One of these runs along each side of a small remote-controlled car, and a single shape must serve both sides, 40,000 a year. From the outer top edge at mid-length, and alike both ways along it, 2 mm axles turn 8.5 mm down at 75 mm; 2 mm screws enter 9 mm in at 5, 35, 55, 85 and 95 mm, those at 35 and 95 over cross pieces whose conical spigots (5.3 mm wide, 0.6 high) fix the car's width; and the motor mount's 2.1 mm pegs need guiding at 58 mm on the screw line and against an inner edge 14 mm in. Pupils also want places for 2 mm screws and rods every 10 mm and a few 5 mm rivet holes, wheel hubs run 0.5 mm from the outer face, and a leaning hand puts 25 N on top at 23 and at 47 mm, 12.5 mm in, or twice that if it leans on one side.

An L-section does both jobs: a 14 mm top flange for screws and a side 13.5 mm deep for axles, both 2 mm thick. The hole pattern is the same both ways from the middle, so the rail turned round serves the other side.

I mould it in ABS, parted at the top face, with one slide for the side holes. The outer face stays flat for the wheel hubs. Slots 2.2 mm wide, 10 mm between centres, give the screw places at 5 and 55 mm, and one of them guides the peg. Seats 5.35 mm wide under the flange take the spigots with 0.05 mm of play.

Under a centred hand the nearer axle hole carries 37 N. The weakest section is at the 5 mm holes, 45 mm from the middle: 1,050 N·mm over about 50 mm³ is 21 MPa, about half of what ABS yields at. A hand on one side doubles that and uses up the margin, so it needs a test. That leaves out twist, which the cross pieces must hold.

The model, in build123d:

```python
"""Rail. Origin on the outer top edge; the top flange points to +x."""

import math
from build123d import *

DRAFT = 0.6  # degrees, on the side's inner face and the rail's ends; the outer face, the flange's edge and the holes go without
LEAN = math.tan(math.radians(DRAFT))
RAIL_L, RAIL_W, RAIL_H, RAIL_T = 203, 14, 13.5, 2
TOP_ROW, SIDE_ROW = 9, 8.5  # the rows of holes, from the rail's outer corner
HOLE_D, BIG_HOLE_D, SLOT_L = 2.2, 5, 10  # the small holes pass the 2 mm screws and the axles
SMALL_HOLES_AT = (15, 25, 35, 75, 85)
BIG_HOLE_AT, END_HOLE_AT, SLOT_AT = 45, 95, 60
SPIGOT_D, SPIGOT_H, SPIGOT_LEAD, SPIGOT_PLAY = 5.3, 0.6, 0.3, 0.05  # on the strips' ends; they set the frame's width
HOLDER_Y = -35


def both_ways(*places):
    return [way * place for place in places for way in (-1, 1)]


def turned(points):
    """A body of revolution about z, from (radius, height) corners."""
    with BuildPart() as body:
        with BuildSketch(Plane.XZ):
            Polygon(*points, align=None)
        revolve(axis=Axis.Z)
    return body.part


def rail_holes(small, big):
    """The pattern of one flange, along the sketch's y."""
    with BuildSketch() as pattern:
        with Locations(*[(0, y) for y in both_ways(*small)]):
            Circle(HOLE_D / 2)
        with Locations(*[(0, y) for y in both_ways(*big)]):
            Circle(BIG_HOLE_D / 2)
        with Locations(*[(0, y) for y in (0, *both_ways(SLOT_AT))]):
            SlotCenterToCenter(SLOT_L, HOLE_D, rotation=90)
    return pattern.sketch


def rail_side_holes():
    with BuildPart() as pins:
        with BuildSketch(Plane((0, 0, -SIDE_ROW), x_dir=(0, 0, -1), z_dir=(1, 0, 0))):
            add(rail_holes(SMALL_HOLES_AT, (BIG_HOLE_AT, END_HOLE_AT)))
        extrude(amount=RAIL_T + 0.5)
    return pins.part


def spigot(diameter):
    """A low cone on a strip, or its seat under a rail."""
    return turned([(0, 0), (diameter / 2, 0), (diameter / 2 - SPIGOT_LEAD, SPIGOT_H), (0, SPIGOT_H)])


toe = RAIL_T - (RAIL_H - RAIL_T) * LEAN
with BuildPart() as rail:
    with BuildSketch(Plane.XZ) as section:
        Polygon((0, 0), (0, -RAIL_H), (toe, -RAIL_H), (RAIL_T, -RAIL_T), (RAIL_W, -RAIL_T), (RAIL_W, 0), align=None)
        fillet(section.vertices().sort_by_distance((RAIL_T, -RAIL_T, 0))[0], 0.5)
    extrude(amount=RAIL_L / 2, both=True)
    with BuildSketch(Plane.YZ):
        Trapezoid(RAIL_L, RAIL_H, 90 - DRAFT, rotation=180, align=(Align.CENTER, Align.MIN))
    extrude(amount=RAIL_W, mode=Mode.INTERSECT)
    with BuildSketch():
        with Locations((TOP_ROW, 0)):
            add(rail_holes((*SMALL_HOLES_AT, END_HOLE_AT), (BIG_HOLE_AT,)))
    extrude(amount=-RAIL_T, mode=Mode.SUBTRACT)
    with Locations(*[(TOP_ROW, y, -RAIL_T) for y in both_ways(END_HOLE_AT, HOLDER_Y)]):
        add(spigot(SPIGOT_D + SPIGOT_PLAY), mode=Mode.SUBTRACT)
    add(rail_side_holes(), mode=Mode.SUBTRACT)

result = rail.part
```
